Two upright side plates carry the sensors and handhold of a guide robot's head. This part ties them to the top of the mast.

Datum: the rear dowel's axis; x points forward.

- The side plates' inner faces are 78 mm apart. Each has 4 mm dowels at x 0 (round hole) and x 54 (slot), and clearance holes for M4 screws at x 10 and 44, all at one height.
- The mast is a 40 × 40 × 2 mm aluminium tube, leaning back 19°, joined permanently from below. Its axis meets the part's underside at x 21.4.
- The head's cables leave the mast through a push-in bush for a 26 mm hole.
- Worst load: 300 N downward, 142 mm behind the datum, shared by both side plates.
- The side plates must come off and return to the same place.
- Five a year.

The side plates bolt against this part's edges, so those edges set the head's width and squareness. I laser-cut the plate from 10 mm 6061 and mill the two edges, which brings it to 70 × 78 mm. Ten millimetres leaves 3 mm of metal above and below a 4 mm dowel or M4 thread.

With 150 N a side, the front dowel carries 150 × 142/54 = 394 N and the rear one 544 N. In seats 7 mm deep that is about 19 MPa. The seats are reamed round, since the slots in the side plates take up any error in spacing. The M4 threads are 9 mm deep.

On the underside a milled pocket, 2 mm deep, locates the mast for welding, with the 26 mm cable hole inside it. The dowel seats and threads end short of the pocket.

The part in build123d (millimetres):

```python
"""Head plate. X is forward, with the rear dowels' axis at x 39, z 5. Z is 0 at the underside, 815 above the floor; the mast's heights count from the floor."""

import math
from build123d import *

SIDES = (1, -1)  # left, right
PITCH = {3: 0.5, 4: 0.7, 5: 0.8, 6: 1.0}
DOWEL, DOWEL_SEAT = (4, 12), 7  # ISO 2338 m6 in H7 holes
DECK_Z = 340
LEAN = 19
NECK_X = 224
CHEEK_Y = 39
HEAD_PLATE_X, HEAD_PLATE_Z, HEAD_PLATE_T, HEAD_PLATE_SCREWS, HEAD_PLATE_DOWELS = (31, 101), 815, 10, (49, 83), (39, 93)
MAST_W = 40
MAST_WALL = 2
MAST_WAY = 26
MAST_SINK = 2
MAST_PLAY = 0.4
SIN, COS = math.sin(math.radians(LEAN)), math.cos(math.radians(LEAN))


def seam_x(z):
    return NECK_X - (z - DECK_Z) * SIN / COS


HANGING = (Align.CENTER, Align.CENTER, Align.MAX)


def bore(places, d, depth):
    """Flat-bottomed holes down the Z of each place."""
    with Locations(*places):
        Cylinder(d / 2, depth, align=HANGING, mode=Mode.SUBTRACT)


def tap(places, d, depth):
    """Blind threads down the Z of each place, drilled three pitches deeper."""
    bore(places, d, depth)
    bore(places, d - PITCH[d], depth + 3 * PITCH[d])


def pin_seats(places, d, depth):
    """Blind reamed holes down the Z of each place, which end in the drill's point."""
    with Locations(*places):
        add(turned([(0, 0), (d, 0), (d, -depth), (0, -depth - 0.3 * d)]), mode=Mode.SUBTRACT)


def from_side(points, y):
    """Places at (x, z) on a face at y, their Z pointing away from the middle plane."""
    return [Pos(x, y, z) * Rot(-math.copysign(90, y), 0, 0) for x, z in points]


def turned(profile):
    """A solid of revolution about Z from its (diameter, z) corners."""
    with BuildPart() as part:
        with BuildSketch(Plane.XZ):
            Polygon(*[(d / 2, z) for d, z in profile], align=None)
        revolve(axis=Axis.Z)
    return part.part


def openings(points, d):
    with Locations(*points):
        Circle(d / 2, mode=Mode.SUBTRACT)


MAST_POCKET = (round((MAST_W + MAST_SINK * SIN) / COS + MAST_PLAY, 1), MAST_W + MAST_PLAY, MAST_WALL + 0.2)


def mast_pocket(z, middle):
    """Locates the mast's end for welding: from z in the plate, where the mast's axis passes the height middle."""
    with BuildSketch(Plane.XY.offset(z)) as pocket:
        with Locations((seam_x(middle), 0)):
            RectangleRounded(*MAST_POCKET)
    return extrude(pocket.sketch, MAST_SINK, mode=Mode.PRIVATE)


EDGE_TAP = 9

with BuildPart() as part:
    with BuildSketch():
        with Locations((sum(HEAD_PLATE_X) / 2, 0)):
            RectangleRounded(HEAD_PLATE_X[1] - HEAD_PLATE_X[0], 2 * CHEEK_Y, 3)
        openings([(seam_x(HEAD_PLATE_Z), 0)], MAST_WAY)
    extrude(amount=HEAD_PLATE_T)
    add(mast_pocket(0, HEAD_PLATE_Z + MAST_SINK / 2), mode=Mode.SUBTRACT)
    for side in SIDES:
        pin_seats(from_side([(x, HEAD_PLATE_T / 2) for x in HEAD_PLATE_DOWELS], side * CHEEK_Y), DOWEL[0], DOWEL_SEAT)
        tap(from_side([(x, HEAD_PLATE_T / 2) for x in HEAD_PLATE_SCREWS], side * CHEEK_Y), 4, EDGE_TAP)

result = part.part
```
